The robot's water tank is an ABS box open underneath, and this part closes it for good. Datum: robot centre at floor level, z up, front −y, mm.

- The box walls end at z 14. They run at x ±111.9, y 46.5 and, at the rear, radius 165.5. The right front corner is cut off by 24. The walls are about 1.5 thick.
- A 3 mm water channel, between ribs that also end at z 14, runs along y 79 from x −81.5 to 69.
- The box slides on a floor at z 12. That floor is open for x ±102, y over 52.
- The mop plate has drip cups, 6.4 inside, rims at z 6.5, at x ±23 and ±69, y 79. Its two studs are gripped by rubber rings, 9 across and 6 high, centred on (±70, 100), undersides at z 6.
- A drain tube, 5 across with bore 2.5, passes down through the tank and also ends at z 14, at (−86, 72).

Mop drag is at most 34 N. 60,000 a year.

One weld has to seal the tank, the water channel and the end of the drain tube, through which the tank would otherwise leak, so I use ABS, the same as the box, and keep the upper face flat where the ribs and the tube land. The plate is 2 mm thick and fills the height between the box and the floor it slides on. A 1.5 mm high spigot inside the walls centres it for welding.

Four nozzles open from the channel and end at z 7, just above their cups. Their holes narrow from 1.15 mm at the tip to about 1 mm at the top. Being that narrow, they hold back the flow and help share each pump stroke between the four outlets.

Two round sockets with 9.15 mm bores take the rubber rings and carry the mop's drag, 17 N each. The rings are glued in, so that they stay when the mop is pulled off. A plain 2.5 mm hole continues the drain. All features run straight up or down, so the mould needs no slides.

CAD program (FreeCAD, mm):

```python
"""Tank bottom."""

import math

import FreeCAD as App
import Part
from FreeCAD import Vector

DRAFT = 0.6
LEAD = 0.3
REAR_R = 166
FLOOR_TOP = 12
BOX_X = 112.4
BOX_Y = 46
BOX_Z = (14, 66)
BOX_CORNER = 24
BARBS = [(-90.5, 79), (-81.5, 79)]
DRAIN = (-86, 72)
NOZZLES_X = (-69, -23, 23, 69)
MOP_STUDS = [(70, 100), (-70, 100)]


def discs(d, z0, z1, at, draft=DRAFT):
    """Round prisms at true size at z0, narrowing toward z1."""
    h = abs(z1 - z0)
    tip = d / 2 - h * math.tan(math.radians(draft))
    way = Vector(0, 0, z1 - z0)
    return [Part.makeCone(d / 2, tip, h, Vector(x, y, z0), way) for x, y in at]


def bore(d, z0, z1, at, draft=DRAFT):
    """Holes with a lead-in at the mouth z0."""
    lead_end = z0 + math.copysign(LEAD, z1 - z0)
    return discs(d, z0, z1, at, draft) + discs(d + 2 * LEAD, z0, lead_end, at, 45)


def box_plan(inset, z):
    """The box's outline with its slanted corner and round rear, as a face at z."""
    x, y, r = BOX_X - inset, BOX_Y + inset, REAR_R - inset
    corner = BOX_CORNER - inset * (2 - math.sqrt(2))
    rear_y = math.sqrt(r**2 - x**2)
    right, left = Vector(x, rear_y, z), Vector(-x, rear_y, z)
    sides = Part.makePolygon([
        left,
        Vector(-x, y, z),
        Vector(x - corner, y, z),
        Vector(x, y + corner, z),
        right,
    ])
    rear = Part.Arc(right, Vector(0, r, z), left).toShape()
    return Part.Face(Part.Wire(sides.Edges + [rear]))


NOZZLES = [(x, BARBS[1][1]) for x in NOZZLES_X]

z0 = BOX_Z[0]
bottom = box_plan(0.55, FLOOR_TOP).extrude(Vector(0, 0, z0 - FLOOR_TOP))

# welding spigot
spigot = box_plan(2.1, z0).extrude(Vector(0, 0, 1.5))
spigot = spigot.cut(box_plan(3.3, z0).extrude(Vector(0, 0, 1.5)))

studs = discs(12, FLOOR_TOP, 6, MOP_STUDS)
nozzles = discs(3.6, FLOOR_TOP, 7, NOZZLES)  # the narrow nozzles share out each stroke of the pump
bottom = bottom.multiFuse([spigot] + studs + nozzles).removeSplitter()

holes = bore(9.15, 6, FLOOR_TOP, MOP_STUDS)
holes += discs(1.15, 7, z0, NOZZLES)
holes.append(Part.makeCylinder(2.5 / 2, z0 - FLOOR_TOP, Vector(*DRAIN, FLOOR_TOP)))
for hole in holes:
    bottom = bottom.cut(hole)

result = bottom
Part.show(result)
```
